A drone's landing legs are tied across by a horizontal tube. Where tube and leg meet they are clamped between two half-shells, and this is one of them; a mirror-image half closes the other side.

Take the crossing of the two axes as datum. The leg is an 18 mm tube that runs straight through, 17° off vertical, so the brace leaves it at 73° on one side and 107° on the other. The brace is 16 mm in diameter and its end must stop 15 mm from the datum. One M3 × 30 bolt with nut passes through the leg at the datum and another through the brace 32 mm out, both square to the plane of the axes. A heavy landing pulls on the brace with up to 150 N. The joint gets wet and muddy. We need 4,000 of this half a year.

Neither tube should be welded or notched, so the joint is a clamped shell. Glass-filled nylon is stiff enough for 150 N shared by two halves, and injection moulding forms both half-bores in a straight pull.

The sleeve along the leg is 40 mm long with a 2.7 mm wall. The branch leaves it at 73° and reaches 45 mm from the leg's axis, so it holds the last 30 mm of the brace. Behind the brace's end the bore narrows by 1.3 mm all round. That ledge sets the 15 mm stop without measuring.

The half ends 0.2 mm short of the tubes' centre plane. With its mate that leaves a 0.4 mm gap, so the bolts squeeze the tubes and not the two faces.

Round pads bring each bolt's seat to 12 mm from the centre plane. Two halves make 24 mm, which leaves a 30 mm bolt enough for its nut.

The model, in CadQuery:

```python
"""Brace tee right."""

from math import cos, radians, sin
import cadquery as cq

M3_CLEAR = 3.4
LEAN = 17
LEG_D = 18
BRACE_D = 16
TEE_L, TEE_WALL, TEE_GAP, TEE_PAD_D, TEE_PAD_H = 40, 2.7, 0.4, 9, 12
BRACE_TEE = (45, 15, 32)


def polar(r, t, angle):
    """The point r out along a bearing and t to its left."""
    a = radians(angle)
    return r * cos(a) - t * sin(a), r * sin(a) + t * cos(a)


def pin(d, height, draft, point, z=0):
    """A drafted boss or cored hole, d across at its foot."""
    return cq.Workplane("XY", origin=(*point, z)).circle(d / 2).extrude(height, taper=draft)


def tee_half(d, angle, branch):
    """Half of a sleeve along x with a branch for a tube of diameter d; a bolt through each tube draws two halves tight."""
    end, stop, bolt = branch
    across = cq.Plane(origin=(0, 0, 0), xDir=(0, 0, 1), normal=(*polar(1, 0, angle), 0))
    bolts = [(0, 0), polar(bolt, 0, angle)]

    half = cq.Workplane("YZ", origin=(-TEE_L / 2 - 1, 0, 0)).circle(LEG_D / 2 + TEE_WALL).extrude(TEE_L + 2)
    half = half.union(cq.Workplane(across).circle(d / 2 + TEE_WALL - 0.3).extrude(end + 1))

    split = cq.Workplane("XY", origin=(0, 0, TEE_GAP / 2))
    outline = split.rect(TEE_L, 2 * LEG_D).extrude(LEG_D, taper=1)
    arm = (
        split.center(end / 2, 0)
        .rect(end, 1.5 * d)
        .extrude(LEG_D, taper=1)
        .rotate((0, 0, 0), (0, 0, 1), angle)
    )
    half = half.intersect(outline.union(arm))

    for p in bolts:
        half = half.union(pin(TEE_PAD_D, TEE_PAD_H - TEE_GAP / 2, 2, p, TEE_GAP / 2))

    half = half.cut(cq.Workplane("YZ", origin=(-TEE_L, 0, 0)).circle(LEG_D / 2).extrude(2 * TEE_L))
    half = half.cut(cq.Workplane(across).workplane(offset=stop).circle(d / 2).extrude(end))
    half = half.cut(cq.Workplane(across).circle(d / 2 - 1.3).extrude(end))

    for p in bolts:
        half = half.cut(pin(M3_CLEAR + 0.2, TEE_PAD_H, 1, p))
    return half


result = tee_half(BRACE_D, 90 - LEAN, BRACE_TEE)
```
